Each motor controller on our drone sheds about 5 W in hover, and this part leads that heat down into the motor's aluminium plate. It also carries the controller board.

Heights are from the arm's axis, widths from its middle. The motor plate's top is at −25. It is 4 mm thick and has a slot 12.1 × 4.1 for this part. The board stands upright, 28 wide, with its face 2 mm away, on two brass spacers round its screws, 4 mm across and 2 long. Two rows of transistors, 1 mm high, lie at −0.9 and −13.1 behind soft pads of 22 × 5.5 × 1.5. The board's two holes for M2 are at (±11.4, −7). Three motor leads, in insulating bushes of 4 mm, must pass at −7, at 0 and ±6.5 across.

Two round bosses, 7 mm in diameter and centred 13 to either side, rise 7.5 above the plate. The room is 29 wide. Sealed housing, steady vibration; 400 a year.

Heat has to go from two rows of transistors into a slot, so a flat plate does it. It is laser cut from 4 mm aluminium 6061-T6, which fits the slot, then drilled and tapped. It stays bare, because its tenon is bonded in.

The upper part is 28 wide and reaches 3.1 above the axis, so it backs both pads fully. Below −17.2 it narrows to 18, which clears the bosses by 0.5 mm at each side and 0.3 above. The tenon is 12 wide and ends 0.2 short of the plate's far face.

At 5 W and 167 W/mK, neck and tenon cost about 5 / 167 × (0.0078 / 72·10⁻⁶ + 0.0038 / 48·10⁻⁶) = 5.6 K. The glue round the tenon, 0.05 mm thick on 32 × 3.8 = 122 mm², would add 5 × 0.00005 / (0.2 × 122·10⁻⁶) = 10 K as plain epoxy at 0.2 W/mK. So the tenon is bonded with a heat-conducting epoxy of at least 1 W/mK, which adds 2 K.

Two M2 threads draw the board to its 2 mm distance, which squeezes the pads from 1.5 to 1 mm. Three 4 mm holes take the leads' bushes, with 1.9 mm of metal left beside each screw.

CAD program (CadQuery, mm):

```python
"""Heat spreader."""

import cadquery as cq

MOTOR_Z = -29
FLANGE_T = 4
ESC_BOARD = (28, 42)
ESC_Z = -1.5
FET_ROWS = (0.6, -11.6)
ESC_SCREWS = [(s * 11.4, -5.5) for s in (1, -1)]
TENON_W = 12
MOTOR_PORTS = {"plus": (-6.6, 7), "minus": (6.6, 7), "link plus": (-2.2, 7), "link minus": (2.2, 7), "control": (0, 0.5), "A": (-6.5, -5.5), "B": (0, -5.5), "C": (6.5, -5.5)}
INSERT_L = 6


def both_ways(half):
    return half + [(-u, v) for u, v in half[::-1]]


def shifted(spots, x, y=0):
    return [(u + x, v + y) for u, v in spots]


PHASE_WAY_D, PHASE_WAYS, SPREADER_SCREWS = 4, shifted([MOTOR_PORTS[phase] for phase in "ABC"], 0, ESC_Z), shifted(ESC_SCREWS, 0, ESC_Z)


def spreader_outline():
    """X across the arm, Y up from its axis."""
    floor, shoulder, top, half = MOTOR_Z + FLANGE_T, MOTOR_Z + FLANGE_T + INSERT_L + 1.8, ESC_Z + FET_ROWS[0] + 4, ESC_BOARD[0] / 2
    return both_ways([(TENON_W / 2, MOTOR_Z + 0.2), (TENON_W / 2, floor), (9, floor), (9, shoulder), (half, shoulder), (half, top)])


spreader = (
    cq.Workplane("XY")
    .polyline(spreader_outline())
    .close()
    .extrude(FLANGE_T)
    .edges("|Z").edges("<Y").fillet(0.6)
    .edges("|Z").edges(">Y").fillet(1)
    .faces(">Z").workplane(origin=(0, 0, 0))
    .pushPoints(PHASE_WAYS).hole(PHASE_WAY_D)
    .faces(">Z").workplane(origin=(0, 0, 0))
    .pushPoints(SPREADER_SCREWS).hole(2)
)

result = spreader
```
